- Body of a 35 mm glass-bottom culture dish. Holds 2 ml with 4 mm of free wall, or 0.2 ml over the window alone. Floor area at least 5 cm².
- Heights are from the bench.
- Window: glass disc 20 mm across, 0.17 mm thick, underside at 0.38 mm. It needs a leak-tight joint, 12 mm of clear view and no adhesive near the cells.
- Lid: 34.2 mm outside. Three lugs rest at 10.2 mm height and reach in to 13.9 mm radius. Skirt inside is 32.8 mm at 5.7 mm height and 32.4 mm at 9.15 mm.
- Stacking: stands in a pocket 32.0 mm across, whose rim is 0.5 mm high and 34 mm outside.
- Must hang in a 34 mm stage hole and fit racks for 35 to 38 mm.
- Gloved fingers, up to 3 N, should grip this part before the lid.
- 4 to 50 °C, 70% ethanol wipes.
- 1,000,000 a year.

Clear medical polystyrene, injection moulded, suits a million transparent throwaway bodies.

The grip ring is 35 mm across, 0.4 mm prouder than a centred lid. Its flat underside hangs on the stage plate, and the 33.6 mm body below centres in the 34 mm hole with 0.2 mm a side. That leaves a solid wall about 2.7 mm thick, so the gate must be deep; it sits on a flat on the ring. The tool parts at the ring's top.

The floor is 1.6 mm thick. Its hole, 15 mm at the top and 14.3 mm at the glass, forms a 0.23 ml well. Underneath, a 0.5 mm land levels the glass and dams the glue, which fills a bed 0.1 mm deeper.

The 31.5 mm foot fits the stacking pocket with 0.25 mm a side. The heel at 0.7 mm clears the pocket's rim, and three vents let air under. The 31.3 mm rim leaves about 0.5 mm to a centred lid all round.

The model, in CadQuery:

```python
"""Base."""

import cadquery as cq
from math import dist, radians, tan

DRAFT = 1
SLOPE = tan(radians(DRAFT))
FINE_R, EDGE_R, CORNER_R = 0.1, 0.25, 0.4
BASE_H = 10.2
RING_D, RING_BOTTOM, RING_TOP = 35, 3.2, 5.2  # diameter at the lower edge; the underside is a flat shoulder
GATE_FLAT_Y = 17.2  # flat on the back of the ring; the gate's stub stays inside the ring's circle
BODY_D = 33.6  # the thickened lower body is solid and lies below the ring that the fingers take; a deep gate packs it
RIM_D, COLLAR_D = 31.3, 31.6
MOUTH_D, BORE_D = 28.7, 28.2
FLOOR_TOP = 1.9
WELL_D, WELL_TAPER = 15, 15
FLOOR_BOTTOM = 0.3  # keeps the glass off the bench
FOOT_D, FOOT_W, FOOT_DRAFT = 31.5, 0.6, 10  # stands on bench, holder or the lid below, inside its rim
HEEL_Z = 0.7  # clears the rim of the lid below, so that the foot alone carries
FOOT_VENTS, FOOT_VENT_W = 3, 3  # gaps that let air under a stacked dish
RECESS_D, RECESS_DEPTH = 20.5, 0.35  # glue bed under the floor, with a 45 degree lead-in
LAND_W = 0.5  # land round the well: it levels the glass, sets the glue line and dams the glue
GLUE_LINE = 0.1  # flexible UV-curing medical adhesive; it seals, and takes the unequal expansion
BED_Z = FLOOR_BOTTOM + RECESS_DEPTH
LAND_Z = BED_Z - GLUE_LINE


def corners(*points):
    """The corners of a section that lie at the given (r, z)."""
    return lambda vertex: any(dist(vertex.toTuple()[:2], point) < 1e-5 for point in points)


foot_slope = tan(radians(FOOT_DRAFT))
land_r = WELL_D / 2 - (FLOOR_TOP - LAND_Z) * tan(radians(WELL_TAPER))
well_edge = (WELL_D / 2, FLOOR_TOP)
floor_corner = (BORE_D / 2, FLOOR_TOP)
rim_inner, rim_outer = (MOUTH_D / 2, BASE_H), (RIM_D / 2, BASE_H)
collar_root = (COLLAR_D / 2, RING_TOP)
ring_top = (RING_D / 2 + (RING_TOP - RING_BOTTOM) * SLOPE, RING_TOP)
ring_edge = (RING_D / 2, RING_BOTTOM)
ring_root = (BODY_D / 2, RING_BOTTOM)
heel = (BODY_D / 2 - (RING_BOTTOM - HEEL_Z) * SLOPE, HEEL_Z)
foot_inner_root = (FOOT_D / 2 - FOOT_W - FLOOR_BOTTOM * foot_slope, FLOOR_BOTTOM)
foot_outer_root = (FOOT_D / 2 + HEEL_Z * foot_slope, HEEL_Z)

section = (
    cq.Sketch()
    .polygon([
        (land_r, LAND_Z), (land_r + LAND_W, LAND_Z), (land_r + LAND_W + GLUE_LINE, BED_Z),
        (RECESS_D / 2, BED_Z), (RECESS_D / 2 + RECESS_DEPTH, FLOOR_BOTTOM),
        foot_inner_root, (FOOT_D / 2 - FOOT_W, 0), (FOOT_D / 2, 0), foot_outer_root,
        heel, ring_root, ring_edge, ring_top,
        collar_root, rim_outer, rim_inner, floor_corner, well_edge,
        (land_r, LAND_Z),
    ])
    .vertices().filter(corners(floor_corner, collar_root)).fillet(CORNER_R).reset()
    .vertices().filter(corners(well_edge, heel, foot_outer_root)).fillet(EDGE_R).reset()
    .vertices().filter(corners(ring_root, ring_edge, foot_inner_root)).fillet(FINE_R).reset()
)
base = cq.Workplane("XZ").placeSketch(section).revolve(360, (0, 0, 0), (0, 1, 0))

# Vents through the foot
vents = (
    cq.Workplane("XY")
    .polarArray((FOOT_D - FOOT_W) / 2, 0, 360, FOOT_VENTS)
    .rect(FOOT_VENT_W, FOOT_VENT_W)
    .extrude(FLOOR_BOTTOM, taper=FOOT_DRAFT)
)
base = base.cut(vents)

# Gate flat, with the ring's draft
gate_plane = cq.Plane(origin=(0, GATE_FLAT_Y, RING_TOP), xDir=(1, 0, 0), normal=(0, 1, -SLOPE))
base = base.cut(cq.Workplane(gate_plane).rect(RING_D, RING_D).extrude(RING_D))

result = base
```
